This is the plate at the very end of a robot, the one that customers bolt their tools to. Its front follows ISO 9409-1-160-11-M12: 200 mm outside, a 100 mm register, eleven M12 threads on a 160 circle, and a 12 mm dowel hole in the twelfth place. A tool's pilot enters the register by 5 mm.

At the back, 25 mm behind the front face, is a gearbox output: face 130 across, pilot 40 × 5 high, twelve M8 threads on a 76 circle, screws of class 12.9. The zeroing gauge needs a 6 mm reamed seat in the rim, 11 mm behind the front, in line with the dowel.

Tools weigh up to 150 kg. Peak torque is 1,600 Nm about the axis and 3,000 Nm in bending. Tools will be changed often. 1,500 a year.

Everything here is round, so it is turned from both ends and drilled in a jig. Tools will come and go, and the M12 threads must survive that, so I use 42CrMo4.

The rim is 22 mm thick, and the M12 threads go right through it. The register is sunk 14 mm, which leaves an 11 mm floor for the M8 × 25 screws. Their heads stand 8 mm high, so a tool's pilot clears them by 1 mm. A 40 mm hole in the floor fits the gearbox's pilot.

No dowel drives the joint. Twelve M8 screws at 27 kN, with friction of 0.15 on a 38 mm radius, hold 1,850 Nm against 1,600. Bending adds 4 × 3,000 / (12 × 0.076) = 13 kN to the worst screw, half its preload. The torque margin is modest, so these screws need a torque wrench.

CAD program (CadQuery, mm):

```python
"""Turning disc."""

import cadquery as cq

CLEARANCE = {8: 9}  # ISO 273
DISC = [(20, -25), (70, -25), (70, -22), (100, -22), (100, 0), (50, 0), (50, -14), (20, -14)]  # ISO 9409-1-160-11-M12
INSIDE_CORNERS = [(70, -22), (50, -14)]


def reamed(d, depth):
    """The tool for a reamed hole that opens toward +z, with the drill that goes first."""
    pilot = d - 0.3
    shoulder = depth + 0.2
    return (
        cq.Workplane("XZ")
        .polyline([
            (0, 0),
            (d / 2, 0),
            (d / 2, -depth),
            (pilot / 2, -depth),
            (pilot / 2, -shoulder),
            (0, -shoulder - 0.3 * pilot),
        ])
        .close()
        .revolve(360, (0, 0), (0, 1))
    )


def gauge_seat():
    """Each joint has one of these on both its links. The zeroing gauge drops into the two when the axis stands at zero."""
    return reamed(6, 7).rotate((0, 0, 0), (1, 0, 0), 90).translate((0, -DISC[4][0], -11))


# A lathe piece with its edges broken
disc = (
    cq.Workplane("XZ")
    .polyline(DISC)
    .close()
    .revolve(360, (0, 0), (0, 1))
    .edges("%CIRCLE")
    .filter(lambda e: (round(e.radius()), round(e.Center().z)) not in INSIDE_CORNERS)
    .chamfer(0.5)
)

# Disc screws
disc = disc.copyWorkplane(cq.Workplane("XY")).polarArray(76 / 2, 0, 360, 12).hole(CLEARANCE[8])

# Tool threads, M12 right through the rim; the dowel takes the twelfth place
disc = disc.copyWorkplane(cq.Workplane("XY")).polarArray(160 / 2, 300, 300, 11).hole(12)

tool_dowel = reamed(12, 13).translate((0, -80, 0))

result = disc.cut(tool_dowel).cut(gauge_seat())
```
